Two plugs enter a portable control unit from above: the 24 V supply and the tablet's USB lead. This block holds the supply socket and shields the USB plug from knocks. Datum: middle of the case's upper front edge, x right, y back, z up from the case top; mm.

- Supply socket: M12 panel thread at (−68, 10), facing up, with a nut 15 across flats below.
- USB plug: head 11 × 6.5, pushed down at (−61, −5) until its top is at z = 10. Fingers must reach it. Its 2.5 lead leaves to the right and enters the case at (−39, 10).
- M3 screws come up through the case at (−52, 10) and (−26, 10).
- The front sheet, 1.5 thick, slides in under the block after it is fitted.
- A spool support begins at x = −17.8.
- Outdoor use; 150 a year.

I make this as a hollow box, open below, so that the USB lead can turn inside it and drop into the case. At 150 a year a mould does not pay, so it is sintered in PA12. The loose powder is emptied out through the open side when the block is unpacked.

The box is 62 × 33 × 13 mm with 2 mm walls. Its roof is 3 mm above the top of the seated USB plug, so a knock from above lands on the block if the thing that strikes is wider than the well. The plug goes in through this well, which is 38 × 9 mm, from x = −80 to −42. A notch in the front wall, just as wide and 7 mm deep, opens it to the front. That gives finger and thumb 13.5 mm on either side of the plug, and they can take hold of its top 4 mm to pull it out. A notch of 11 mm, the plug's own width, would be narrower than a fingertip, which is some 16 mm wide, and a well from x = −68 to −50 would leave only 1.5 mm to the left of the plug and 5.5 mm to its right. The finger room has a price: a thing narrower than 38 mm can still strike the plug, from above or through the notch.

The socket sits in a 12.3 mm hole in the roof. Two 9 mm posts take brass M3 inserts for the screws from below.

Under its front part the block is cut back by 0.5 mm. The front sheet can then slide in without scraping.

The part in FreeCAD (millimetres):

```python
"""Plug block. Stands on the case's top. It carries the power socket, and guards the tablet's plug, which goes in from above through a well."""

import FreeCAD as App
import Part
from FreeCAD import Vector

INSERT_D, INSERT_L = 4, 4  # brass heat-set insert M3
SHEET = 1.5
DOCK_X, DOCK_Z, DOCK_H, DOCK_WALL, DOCK_BOLTS, DOCK_NOTCH, DOCK_WELL = (-82, -20), (-22, 11), 13, 2, (-52, -26), (38, 7), (-80, -42)
TABLET_PORT_X = -61
PLUG_AT = (-68, -10)


def block(x, y, z):
    """A box between the two values of each span."""
    return Part.makeBox(x[1] - x[0], y[1] - y[0], z[1] - z[0], Vector(x[0], y[0], z[0]))


def rounds(d, z, at):
    """Cylinders over the span z, at places."""
    return [Part.makeCylinder(d / 2, z[1] - z[0], Vector(x, y, z[0])) for x, y in at]


x, y, inner = DOCK_X, (-DOCK_Z[1], -DOCK_Z[0]), DOCK_H - DOCK_WALL
bolts = [(at, -PLUG_AT[1]) for at in DOCK_BOLTS]

dock = block(x, y, (0, DOCK_H))
dock = dock.makeFillet(2, [e for e in dock.Edges if e.CenterOfMass.z > 1])
dock = dock.cut(block((x[0] + DOCK_WALL, x[1] - DOCK_WALL), (y[0] + DOCK_WALL, y[1] - DOCK_WALL), (0, inner)))
dock = dock.cut(block(x, (y[0], SHEET + 1), (0, 0.5)))  # the front panel slides in under it
dock = dock.fuse(rounds(9, (0, inner), bolts)).removeSplitter()
dock = dock.cut(rounds(INSERT_D, (0, INSERT_L + 2.5), bolts))
dock = dock.cut(rounds(12.3, (inner, DOCK_H), [(PLUG_AT[0], -PLUG_AT[1])]))
dock = dock.cut(block(DOCK_WELL, (y[0] + DOCK_WALL, 0), (inner, DOCK_H)))

# notch as wide as the well, for finger and thumb either side of the plug
notch = block(
    (TABLET_PORT_X - DOCK_NOTCH[0] / 2, TABLET_PORT_X + DOCK_NOTCH[0] / 2),
    (y[0], y[0] + DOCK_WALL),
    (DOCK_H - DOCK_NOTCH[1], DOCK_H + DOCK_NOTCH[1]),
)
notch = notch.makeFillet(4, [e for e in notch.Edges if e.BoundBox.YLength > DOCK_WALL / 2 and e.BoundBox.XLength < 1 and e.BoundBox.ZLength < 1])
dock = dock.cut(notch)

result = dock.removeSplitter()
Part.show(result)
```
